Background: the rotor core of a small servo motor is a 22 mm pack of 44 thin sheets that carries six magnets. This sheet makes up 43 of them; the last one only has holes for the interlock. That is 430,000 a year.

Requirements, from the shaft axis:

- Shaft: knurled seat of 12.03 mm, which must drive the pack without a key.
- Six magnets, 60 degrees apart, the first on the x axis. Each is 8.6 mm wide and 2.9 mm thick in the middle, with a flat back whose two long edges are chamfered by 0.2 mm, to clear the corners of its seat. They are bonded on, and together must measure 22.8 mm across.
- The magnets must be placed evenly without a jig, with 0.1 mm of play in width.
- The pack must hold together from the press to the shaft.
- Peak torque 1.5 Nm, up to 9,000 rpm.

The magnets' sizes set the seats: 22.8 / 2 - 2.9 puts each flat 8.5 mm from the axis, so the core is a hexagon 17 mm across flats. Each seat is 8.7 mm wide. Between neighbouring seats a low rib remains, out to a 20 mm circle. The six ribs space the magnets while the adhesive cures and stop them sliding sideways under torque.

Electrical steel M400-50A, 0.5 mm thick, gives 44 sheets in 22 mm, and a progressive die stamps them. Three half-sheared pegs, 1 mm across and 0.25 mm high, lock each sheet into the next, so the pack leaves the press whole. They sit on radius 8 in line with ribs, where the core is deepest.

The bore is 12 mm, for a press fit on the knurl, and leaves 2.5 mm of steel under each magnet.

CAD program (build123d, mm):

```python
"""Rotor lamination."""

import math
from build123d import *

SHEET = 0.5
PEG_D, PEG_H, PEG_GRIP = 1, 0.25, 0.02
POLES, CORE_AF, CORE_D, CORE_PEG_R, CORE_EDGE = 6, 17, 20, 8, 0.15
MAGNET_W = 8.6
MAGNET_PLAY = 0.1
CORE_BORE = 12


def polar(r, angle):
    return r * math.cos(math.radians(angle)), r * math.sin(math.radians(angle))


CORE_PEGS = [polar(CORE_PEG_R, 30 + 120 * k) for k in range(3)]


def core_outline():
    """Six seats for the magnets, with a rib between each two."""
    with BuildSketch() as outline:
        Circle(CORE_D / 2)
        with PolarLocations(CORE_AF / 2, POLES):
            Rectangle(CORE_D, MAGNET_W + MAGNET_PLAY, align=(Align.MIN, Align.CENTER), mode=Mode.SUBTRACT)
        fillet(outline.vertices(), CORE_EDGE)
        Circle(CORE_BORE / 2, mode=Mode.SUBTRACT)
    return outline.sketch


outline = core_outline()
pegs = CORE_PEGS

with BuildPart() as sheet:
    extrude(outline, SHEET, dir=(0, 0, 1))
    with Locations(*pegs):
        Cylinder((PEG_D + PEG_GRIP) / 2, SHEET + PEG_H, align=(Align.CENTER, Align.CENTER, Align.MIN))
        Cylinder(PEG_D / 2, PEG_H, align=(Align.CENTER, Align.CENTER, Align.MIN), mode=Mode.SUBTRACT)

result = sheet.part
```
